The outer end of a crane's rope drum turns in a flanged bearing housing, which this part holds up. The drum's axis is the datum. A sole plate lies 560 mm below it, 620 mm long across the axis and 300 mm along it. The housing has a 180 mm spigot, a 260 mm flange and four M16 bolts at ±76 mm both ways. The finished drum is lowered in from above with its housing off; its shaft is 80 mm here, with a 95 mm collar close behind. Two 20 mm ribs, 380 mm high, stand on the sole at 150 mm either side, and a 50 mm post is fixed 215 mm below the axis. The bearing brings 38 kN down and 29 kN sideways across the axis. One is needed per crane, 20 a year.

A closed bore would force the drum in endways, over the finished trolley. So the bore opens upward in a 100 mm slot, which passes even the 95 mm collar, and the bolted housing bridges the gap afterwards.

The part is one 20 mm plate of S355, laser cut and welded upright. The thickness gives the housing's M16 bolts, which reach 18 mm into it, 1.1 diameters of hold. The plate is 560 mm wide at the foot, inside the sole's 620, and narrows to 300 mm at the top, 135 mm above the axis. That leaves 85 mm of steel beside the bore at axis height.

The sideways pull is light work for it: 29 kN × 0.56 m = 16 kNm over 1.05 × 10⁶ mm³ is 15 MPa. Along the axis a single plate is weak, and there the ribs stiffen it. The holes are tapped and the seat is ground after welding, since heat would move them.

The model, in build123d:

```python
"""Drum pedestal, drawn lying flat: z is the drum's axis, and y points up."""

from build123d import *

SIDES = (-1, 1)
BOX_WEB_T = 20
HOUSING_BORE = 180
HOUSING_BOLTS = [(x * 76, y * 76) for x in SIDES for y in SIDES]
AXLE_SLOT = 100
TRUCK_SEAT_H = 1180
SEAT_T = 20
LOAD_PAD = (580, 300, 30)
CELL_TALL = 150
FRAME_LOW_H = TRUCK_SEAT_H + SEAT_T + CELL_TALL + LOAD_PAD[2]
CROSS_BEAM = (400, 400, 8)
SIDE_BEAM = (300, 400, 8)
FRAME_TOP_H = FRAME_LOW_H + CROSS_BEAM[1]
DECK_T = 10
DECK_H = FRAME_TOP_H + DECK_T
AXIS_H = 2380
PEDESTAL_BASE = 560
PEDESTAL_TOP = 300
PEDESTAL_OVER = 135
SOLE = (620, SIDE_BEAM[0], 30)  # the drum's pedestal stands on a plate that bridges the side beam from wall to wall
SOLE_H = DECK_H + SOLE[2]


def both_sides(half):
    return [*half, *((-x, y) for x, y in reversed(half))]


def outline(points, mode=Mode.ADD):
    turn = sum(a[0] * b[1] - a[1] * b[0] for a, b in zip(points, [*points[1:], points[0]]))
    Polygon(*(points if turn > 0 else points[::-1]), align=None, mode=mode)


def holes(points, d):
    with Locations(*points):
        Circle(d / 2, mode=Mode.SUBTRACT)


def housing_seat(x, y, way):
    """The bore and tapped holes for a bearing housing, and the slot that lets its shaft in; way is the slot's angle."""
    holes([(x, y)], HOUSING_BORE)
    holes([(x + u, y + v) for u, v in HOUSING_BOLTS], 16)
    with Locations(Location((x, y), way)):
        Rectangle(3 * HOUSING_BORE, AXLE_SLOT, align=(Align.MIN, Align.CENTER), mode=Mode.SUBTRACT)


floor = SOLE_H

with BuildPart() as pedestal:
    with BuildSketch():
        outline(both_sides([(PEDESTAL_BASE / 2, floor - AXIS_H), (PEDESTAL_TOP / 2, PEDESTAL_OVER)]))
        housing_seat(0, 0, 90)
    extrude(amount=BOX_WEB_T)

result = pedestal.part
```
